A vacuum gripper lifts cartons through forty ports, five rows of eight at 32 mm pitch, and one plate must spread the suction to all of them. Below it lie a 1 mm gasket, a 2 mm steel sheet with the port openings and a port plate, all 186 x 280 mm; the port plate has M5 threads at (±84, ±32), (±84, ±96) and (±48, ±128) from the centre. Above is a spacer, 98 x 142 mm, with a 20 mm suction hole in its middle and four M6 screws on 32 x 118 mm. The vacuum reaches 60 kPa and the carton pulls with 450 N. The port plate should come off for cleaning with the spacer left in place. We build 200 a year.

Suction enters at one 20 mm hole and has to reach five rows. Five channels, 12 wide and 8 deep, run over the rows, and one across the middle joins them at the hole. An open chamber would be simpler to mill, but the thin sheet below would bow into it; here the lands between channels are 20 wide and the sheet spans only 12, and 20 under the suction hole.

The plate is 15 thick, which leaves 7 over the channels. 6061-T6 keeps weight off the arm and mills fast; the outline is laser-cut first.

The four M6 screws go in from below, in the lands. Their 11 mm counterbores keep 4.5 mm of land on each side, so the gasket seals them off. The twelve M5 screws go in from above and all stand outside the spacer, so a key reaches them and the port plate comes off alone.

The model, in build123d:

```python
"""Chamber plate. A channel over each row of ports, and one across them; the lands between carry the steel sheet against the vacuum."""

from math import acos, atan2, cos, degrees, dist, pi, radians, sin
from build123d import *

CLEAR = {3: 3.4, 4: 4.5, 5: 5.5, 6: 6.6, 8: 9, 10: 11, 12: 13.5}
SINK = {5: 10, 6: 11, 8: 14, 10: 18}  # counterbores for socket heads
RED_PITCH = (32, 118)
SUCTION_D = 20
PAD_L = 186
PAD_W = 280
PAD_R = 10
PORT_PITCH = 32
PORT_GRID = (5, 8)
CHAMBER_T = 15
CHANNEL_W = 12
CHANNEL_DEPTH = 8
CHAMBER_SUNK = 7.5


def polar(at, reach, angle):
    return (at[0] + reach * cos(radians(angle)), at[1] + reach * sin(radians(angle)))


def corners(w, h, at=(0, 0)):
    return [(at[0] + i * w / 2, at[1] + j * h / 2) for i in (-1, 1) for j in (-1, 1)]


O = (0, 0)
RED_SCREWS = corners(*RED_PITCH)
PORTS = [((i - (PORT_GRID[0] - 1) / 2) * PORT_PITCH, (j - (PORT_GRID[1] - 1) / 2) * PORT_PITCH) for i in range(PORT_GRID[0]) for j in range(PORT_GRID[1])]
CHANNELS = [(PORTS[k], PORTS[k + PORT_GRID[1] - 1]) for k in range(0, len(PORTS), PORT_GRID[1])] + [((PORTS[0][0], 0), (PORTS[-1][0], 0))]
PAD_SCREWS, PAD_SUNK = corners(168, 2 * PORT_PITCH) + corners(168, 6 * PORT_PITCH) + corners(3 * PORT_PITCH, 256), 5.5  # from above, so that the port plate comes off and the spacer stays
HANGING = (Align.CENTER, Align.CENTER, Align.MAX)


def belt(*discs):
    """The face inside a belt laid anticlockwise round discs (x, y, r); r = 0 is a corner, r < 0 a hollow."""
    ways = [atan2(b[1] - a[1], b[0] - a[0]) - acos((a[2] - b[2]) / dist(a[:2], b[:2])) for a, b in zip(discs, discs[1:] + discs[:1])]
    edges = []
    for k, (x, y, r) in enumerate(discs):
        come, go, after = ways[k - 1], ways[k], discs[(k + 1) % len(discs)]
        sweep = (go - come) % (2 * pi) if r > 0 else -((come - go) % (2 * pi))
        if r:
            edges.append(Edge.make_three_point_arc(*[polar((x, y), r, degrees(come + f * sweep)) for f in (0, 0.5, 1)]))
        edges.append(Edge.make_line(polar((x, y), r, degrees(go)), polar(after, after[2], degrees(go))))
    return Face(Wire(edges))


def rounded(w, h, r, at=O):
    return belt(*[(at[0] + i * (w / 2 - r), at[1] + j * (h / 2 - r), r) for i, j in ((1, -1), (1, 1), (-1, 1), (-1, -1))])


def drill(places, z, d, depth, lead=0, side=1, on=Plane.XY):
    """Holes from the face at height z: downward, or upward with side = -1."""
    with Locations(*[on.location * Location((x, y, z), (0 if side > 0 else 180, 0, 0)) for x, y in places]):
        Cylinder(d / 2, depth, align=HANGING, mode=Mode.SUBTRACT)
        if lead:
            Cone(d / 2, d / 2 + lead, lead, align=HANGING, mode=Mode.SUBTRACT)


def counterbore(places, z, size, through, sunk, side=1):
    drill(places, z, CLEAR[size], through, side=side)
    drill(places, z, SINK[size], sunk, side=side)


def cut_out(face, z, depth):
    extrude(face.moved(Pos(0, 0, z)), depth, dir=(0, 0, -1), mode=Mode.SUBTRACT)


def slab(face, t, z=0):
    extrude(face.moved(Pos(0, 0, z)), t, dir=(0, 0, 1))


with BuildPart() as p:
    slab(rounded(PAD_L, PAD_W, PAD_R), CHAMBER_T)
    for ends in CHANNELS:
        cut_out(belt(*[(x, y, CHANNEL_W / 2) for x, y in ends]), CHANNEL_DEPTH, CHANNEL_DEPTH)
    drill([O], CHAMBER_T, SUCTION_D, CHAMBER_T)
    counterbore(RED_SCREWS, 0, 6, CHAMBER_T, CHAMBER_SUNK, -1)  # shut off by the gasket
    counterbore(PAD_SCREWS, CHAMBER_T, 5, CHAMBER_T, PAD_SUNK)

result = p.part
```
